Power for a toy robot's program ring has to cross the body from a gear on one side to a gear on the other, and this part carries it on two fixed 3.6 mm pins that each enter 3.6 mm, one from each end of its 22.4 mm length. At 0 to 3.6 mm it drives a 28-tooth gear of module 0.8, 15.45 mm away, at a ratio of 2.8; at 18.8 to 22.4 mm it carries a loose gear with a 6.35 mm bore. That gear's six spring fingers reach back to 3.8 mm, with inner faces at 5.7 mm radius and 45-degree ridges whose crests lie at 5.0 mm, and they must drive this part up to 0.14 N m and slip beyond it, both ways, in 100,000 robots a year.

Everything here turns about one line, so pinion, clutch star and journal are one PA6 moulding that draws along its axis.

The ratio gives 10 teeth of module 0.8, 3.8 mm long, shifted by 0.3 module to reduce undercut. At slip they carry 0.14 / 0.004 = 35 N.

The star comes straight after the teeth, at the fingers' tips, where they bend most easily. It is 11 mm across and 2.4 mm thick. Twelve flutes let all six ridges drop in together, and they are 0.08 mm deeper than the ridges, so the fingers rest unbent.

A sleeve of 7.8 mm, slightly tapered, runs on to a shoulder 0.1 mm short of the loose gear. A straight 6.2 mm journal carries that gear.

The bore is 3.8 mm at each end and tapers toward the middle, so two cores can form it. It leaves 1.3 mm of wall under the teeth.

The part in CadQuery (millimetres):

```python
"""Spool pinion. Its sleeve crosses the body from the gear under the ring's teeth to the spool gear."""

import math
import cadquery as cq

DRAFT = 0.6
PLAY = 0.2  # running clearance
LEAD_IN = 0.3


def polar(r, angle):
    return r * math.cos(math.radians(angle)), r * math.sin(math.radians(angle))


COARSE = 0.8
PRESSURE_ANGLE = 20
PINION = 10
PINION_SHIFT = 0.3
THINNING = 0.08
FACE = 3.6
STAR_T = 2.4
RING_CLUTCH = dict(r=5.7, lift=0.5, length=15, flutes=12)  # gives at 0.14 N m, which is 1.37 at the program ring before friction


def involute(angle):
    return math.tan(angle) - angle


OUTER_X = 11.2
UPPER_X = -7.6
SPOOL_PIN, SPOOL_JOURNAL, SPOOL_SLEEVE = 3.6, 6.2, 7.8


def narrowed(d, depth):
    """The radius that a drafted round of diameter d has at that depth."""
    return d / 2 - depth * math.tan(math.radians(DRAFT))


def teeth(count, module, shift):
    """A spur gear's outline with a tooth on X; each flank is an arc through three points of its involute."""
    pitch, angle = module * count / 2, math.radians(PRESSURE_ANGLE)
    base, tip, root = pitch * math.cos(angle), pitch + module * (1 + shift), pitch - module * (1.25 - shift)

    def at(r, side, k):
        half = (math.pi / 2 + 2 * shift * math.tan(angle) - THINNING) / count + involute(angle) - involute(math.acos(base / max(r, base)))
        return polar(r, 360 * k / count + side * math.degrees(half))

    middle = (base + tip) / 2
    gear = cq.Workplane("XY").moveTo(*at(root, -1, 0))
    for k in range(count):
        if k:
            gear = gear.lineTo(*at(root, -1, k))
        gear = (
            gear.lineTo(*at(base, -1, k))
            .threePointArc(at(middle, -1, k), at(tip, -1, k))
            .lineTo(*at(tip, 1, k))
            .threePointArc(at(middle, 1, k), at(base, 1, k))
            .lineTo(*at(root, 1, k))
        )
    return gear.close()


def vee(tip, foot):
    """The corners of a V whose flanks lie at 45 degrees to the radius."""
    half = foot - tip + 0.2
    return [(foot, -half), (tip, -0.2), (tip, 0.2), (foot, half)]


def star(r, lift, flutes, level):
    plane = cq.Workplane("XY", origin=(0, 0, level))
    body = plane.circle(r - PLAY).extrude(STAR_T)
    flute = plane.polyline(vee(r - PLAY - lift - 0.08, r)).close().extrude(STAR_T)
    for k in range(flutes):
        body = body.cut(flute.rotate((0, 0, 0), (0, 0, 1), 360 * k / flutes))
    return body


wheel = OUTER_X - UPPER_X
foot = wheel - RING_CLUTCH["length"]
top = wheel + FACE
shoulder = wheel - 0.1

# sleeve and journal, as (radius, level)
sleeve = (
    cq.Workplane("XZ")
    .polyline([
        (0, foot + STAR_T),
        (SPOOL_SLEEVE / 2, foot + STAR_T),
        (narrowed(SPOOL_SLEEVE, shoulder - foot - STAR_T), shoulder),
        (SPOOL_JOURNAL / 2, shoulder),
        (SPOOL_JOURNAL / 2, top - LEAD_IN),
        (SPOOL_JOURNAL / 2 - LEAD_IN, top),
        (0, top),
    ])
    .close()
    .revolve(360, (0, 0), (0, 1))
)

part = (
    teeth(PINION, COARSE, PINION_SHIFT)
    .extrude(foot)
    .union(star(RING_CLUTCH["r"], RING_CLUTCH["lift"], RING_CLUTCH["flutes"], foot))
    .union(sleeve)
)

bore = SPOOL_PIN + PLAY
for level, way in ((0, 1), (top, -1)):
    start, along = cq.Vector(0, 0, level), cq.Vector(0, 0, way)
    part = part.cut(cq.Workplane(obj=cq.Solid.makeCone(bore / 2, narrowed(bore, top / 2), top / 2, start, along)))
    # the lead-in of the bore
    part = part.cut(cq.Workplane(obj=cq.Solid.makeCone(bore / 2 + LEAD_IN, bore / 2 - LEAD_IN, 2 * LEAD_IN, start, along)))

result = part
```
